Design the piston of a 5 mL air-displacement pipette. Users take it off with at most one common hand tool, reaching in from below, and steam it at 121 °C for 20 minutes. 10,000 a year.

Datum is the rod's lower end face, 7.8 mm across, with an M6 x 0.75 threaded hole 14 mm deep.

The cylinder's bore is 18 mm. At the bottom of the stroke it ends 5.7 mm below the datum and narrows from there in a cone, by 0.69 mm of radius per mm.

The seal is an EPDM ring: bore 14.8 mm, 2.4 mm wide, 1.8 mm thick from bore to lip. It wants 10 to 20% squeeze and must not roll or shift when the motion reverses.

A coil spring, 11.7 mm outside and 10.1 mm inside, pushes the piston down with up to 13 N. Its foot must stand 4.2 mm below the datum to keep that force. No air may pass through the piston.

Steam and accuracy rule here: the seal must sit the same way after every sterilising. The piston is moulded in PPS with 40% glass, which stays stiff at 121 °C. Its groove is turned afterwards, so that no parting line lies under the seal.

The groove's floor is 15 mm across. It stretches the ring slightly and leaves 1.5 mm for 1.8 mm of rubber, a squeeze of 17%. At 2.2 mm wide it clamps the 2.4 mm heel, so the seal cannot shift at a reversal.

The head is 17.6 mm across, 0.2 mm clear of the bore all round, and 6 mm high. At the bottom of the stroke a square lower edge would touch the cone. A chamfer of 0.7 x 1 mm follows the cone and keeps 1 mm of travel free.

A ring-shaped pocket 4.2 mm deep takes the spring. The threaded stud is 12 mm long and hollow, for even walls. A socket for a 3 mm hex key opens below, and a 1.8 mm web above it keeps the air in.

The model, in CadQuery:

```python
"""Piston. z runs up from its lower face; the datum, the rod's lower end face, lies at z = 6."""

from math import cos, radians, sin, tan
import cadquery as cq

DRAFT = 0.6
BORE = 18
PISTON_L, PISTON_FLOOR, STUD_D, STUD_L, KEY_AF, KEY_DEPTH = 6, 1.8, 6, 12, 3, 3.5  # tightened with a 3 mm hex key
GROOVE_D, GROOVE_Z, GROOVE_W = 15, 2, 2.2


def lean(length):
    return length * tan(radians(DRAFT))


def revolved(*profile):
    """Turns the profile of (radius, z) about z."""
    return cq.Workplane("XZ").polyline(profile).close().revolve(360, (0, 0), (0, 1))


grooved = True

r, top, web = BORE / 2 - 0.2, PISTON_L + STUD_L, KEY_DEPTH + PISTON_FLOOR
piston = revolved((0, 0), (r - 0.7, 0), (r, 1), (r - lean(5), PISTON_L), (6.1, PISTON_L), (6, PISTON_FLOOR), (4.1, PISTON_FLOOR), (4, PISTON_L),
                  (STUD_D / 2, PISTON_L), (STUD_D / 2, top), (1.6, top), (1.4, web), (0, web))
key_r = (KEY_AF / 2 + 0.07) / cos(radians(30))
hexagon = [(key_r * cos(radians(a)), key_r * sin(radians(a))) for a in range(0, 360, 60)]
piston = piston.cut(cq.Workplane("XY").polyline(hexagon).close().extrude(KEY_DEPTH, taper=DRAFT))
if grooved:
    piston = piston.cut(
        revolved((GROOVE_D / 2, GROOVE_Z), (BORE, GROOVE_Z), (BORE, GROOVE_Z + GROOVE_W), (GROOVE_D / 2, GROOVE_Z + GROOVE_W))
    )

result = piston
```
